Our robot wears ordinary size 45 running shoes over a metal foot that is much slimmer than a real one. The front of the shoe needs filling so it keeps its shape and the laces have something to close on.

Datum is the ankle axis, x backward, z up. Inside, the shoe is 100 mm wide at x = -100 with its roof at z = -21, 94 mm wide at x = -60 with the roof at -11, and closes at x = -186. The metal foot is a 5 mm aluminium plate with its top at z = -55, which you may tap. Seen from above, its outline runs round circles of 22 mm radius at x = -146, 37 mm at x = -105 and 28 mm at x = 62. An 18 mm wide spine stands on it along the middle, up to z = -43 at x = -100 and a little higher behind. Above the spine, the foot's metal horn begins at x = -53.3; the rod ends on it lean forward over the filler as the ankle bends, but stay above z = -5.

The plate carries the running load; this part only sees lacing and the shoe's grip. It'll get wet. We use 60 a year.

The outside has to follow a shoe's inside, which is curved everywhere, and the load is light. Nylon powder printing gives that shape directly in PA12, without a mould for 60 pieces a year.

The filler runs from the toe to x = -56, 2.7 mm short of the horn behind it. It is a shell with 2.5 mm walls (about 2 mm at the sides of the toe), open below, which saves weight and lets loose powder out.

It stands on the plate by its rear wall and two 13 mm bosses. The rear wall's lower edge is cut out round the plate with 0.5 mm of play, and a 19 mm slot lets the spine through. The shell's sides stand about 10 mm clear of the plate.

Two M4 × 12 screws hold it, at x = -120 and 20 mm either side of the middle, reached through wells from above. With 7.2 mm under the heads, 4.8 mm enters the 5 mm plate, which leaves 0.2 mm to its underside. A screw may be 0.35 mm overlong, so any tip that comes out is filed flush before the shoe goes on.

The model, in CadQuery:

```python
"""Toe filler. Fills the toe box, and gives the laces an instep to close on."""

import math
import cadquery as cq

CLEARANCE = 4.5
COUNTERBORE = 8
FOOT_PLATE, FOOT_LUG = (-60, -55), 9  # inside the shoe
TOE_END = -56
FILLER_WALL = 2.5
TOE_BOLTS, GRIP = [(-120, -20), (-120, 20)], 7.2
SHOE_FULL = 3.4
LAST_ROWS = [(-186, -66, -43, 16), (-172, -72, -37, 33), (-140, -80, -31, 46), (-100, -86, -21, 50), (-60, -90, -11, 47), (0, -92, -9, 41), (60, -96, 0, 37),
             (96, -92, 4, 29), (110, -82, -14, 12)]


def belt(circles):
    """The outline of a belt laid anticlockwise round circles (u, v, radius)."""
    leaves = [math.atan2(b[1] - a[1], b[0] - a[0]) - math.acos((a[2] - b[2]) / math.dist(a[:2], b[:2])) for a, b in zip(circles, circles[1:] + circles[:1])]
    runs = []
    for (u, v, r), start, end in zip(circles, leaves[-1:] + leaves[:-1], leaves):
        sweep = (end - start) % math.tau
        runs.append([(u + r * math.cos(start + sweep * k), v + r * math.sin(start + sweep * k)) for k in (0, 0.5, 1)])
    a, m, b = runs[0]
    outline = cq.Workplane("XY", origin=(0, 0, FOOT_PLATE[0])).moveTo(*a).threePointArc(m, b)
    for a, m, b in runs[1:]:
        outline = outline.lineTo(*a).threePointArc(m, b)
    return outline.close()


def block(x0, x1, y0, y1, z0, z1):
    return cq.Workplane("XY", origin=(x0, y0, z0)).box(x1 - x0, y1 - y0, z1 - z0, centered=False)


def rounds(places, across, start, end):
    """A hole or a boss from start to end above the foot plate at each place."""
    return cq.Workplane("XY", origin=(0, 0, FOOT_PLATE[1] + start)).pushPoints(places).circle(across / 2).extrude(end - start)


def section(x, low, high, half, full):
    """A rounded outline across X; full is 2 for an ellipse and more for a squarer one."""
    mid, edges = (low + high) / 2, []
    for rise in (high - mid, low - mid):
        turns = [k * math.pi / 400 for k in range(401)]
        fine = [cq.Vector(x, half * math.copysign(abs(math.cos(t)) ** (2 / full), math.cos(t)), mid + rise * round(math.sin(t), 9) ** (2 / full)) for t in turns]
        run = [0]
        for a, b in zip(fine, fine[1:]):
            run.append(run[-1] + (b - a).Length)
        points = [fine[0]]
        for k in range(1, 12):
            s = run[-1] * k / 12
            i = sum(r <= s for r in run) - 1
            points.append(fine[i] + (fine[i + 1] - fine[i]) * ((s - run[i]) / (run[i + 1] - run[i])))
        points.append(fine[-1])
        ways = [cq.Vector(0, 0, math.copysign(run[-1] / 12, way * rise)) for way in (1, -1)]
        edges.append(cq.Edge.makeSpline(points, tangents=ways, parameters=list(range(13)), scale=False))
    return cq.Wire.assembleEdges(edges)


def even(rows, count=26):
    """Rows at even steps, on curves that pass through the given ones and never overshoot them."""
    steps = [math.hypot(b[0] - a[0], max(abs(v - u) for u, v in zip(a[1:], b[1:]))) for a, b in zip(rows, rows[1:])]
    rates = [[(v - u) / h for u, v in zip(a, b)] for a, b, h in zip(rows, rows[1:], steps)]
    slopes = [rates[0], *([2 * p * q / (p + q) if p * q > 0 else 0 for p, q in zip(a, b)] for a, b in zip(rates, rates[1:])), rates[-1]]
    out = []
    for i in range(count):
        s, k = i * sum(steps) / (count - 1), 0
        while k < len(steps) - 1 and s > steps[k]:
            s, k = s - steps[k], k + 1
        t, h = s / steps[k], steps[k]
        out.append([(1 + 2 * t) * (1 - t) ** 2 * a + t * (1 - t) ** 2 * h * p + t * t * (3 - 2 * t) * b + t * t * (t - 1) * h * q
                    for a, b, p, q in zip(rows[k], rows[k + 1], slopes[k], slopes[k + 1])])
    return out


def sole(more=0):
    """The foot plate seen from above."""
    return belt([(-146, 0, 22 + more), (-105, 0, 37 + more), (62, 0, 28 + more), (-105, 0, 37 + more)])


def last(wall=0):
    """The shoe's inside; with a wall, the room inside a filler."""
    ends = [wall] + [0] * (len(LAST_ROWS) - 2) + [-wall]
    rows = [(x + dx, low + wall, high - wall, half - wall) for (x, low, high, half), dx in zip(LAST_ROWS, ends)]
    return cq.Workplane(obj=cq.Solid.makeLoft([section(*r, SHOE_FULL) for r in even(rows)]))


def filler(x0, x1, top, places):
    """A hollow length of the last, open below, that stands on the foot plate by its end wall and two bosses."""
    low, high = FOOT_PLATE
    room = (
        last(FILLER_WALL)
        .intersect(block(x0 + FILLER_WALL, x1 - FILLER_WALL, -100, 100, low - 1, top - FILLER_WALL))
        .cut(rounds(places, 13, 0, 90))
    )
    return (
        last()
        .intersect(block(x0, x1, -100, 100, low, top))
        .cut(room)
        .cut(sole(0.5).extrude(high - low))
        .cut(block(-100, 60, -FOOT_LUG - 0.5, FOOT_LUG + 0.5, low, -34))
        .cut(rounds(places, CLEARANCE, 0, GRIP))
        .cut(rounds(places, COUNTERBORE, GRIP, 90))
    )


result = filler(-200, TOE_END, 30, TOE_BOLTS)
```
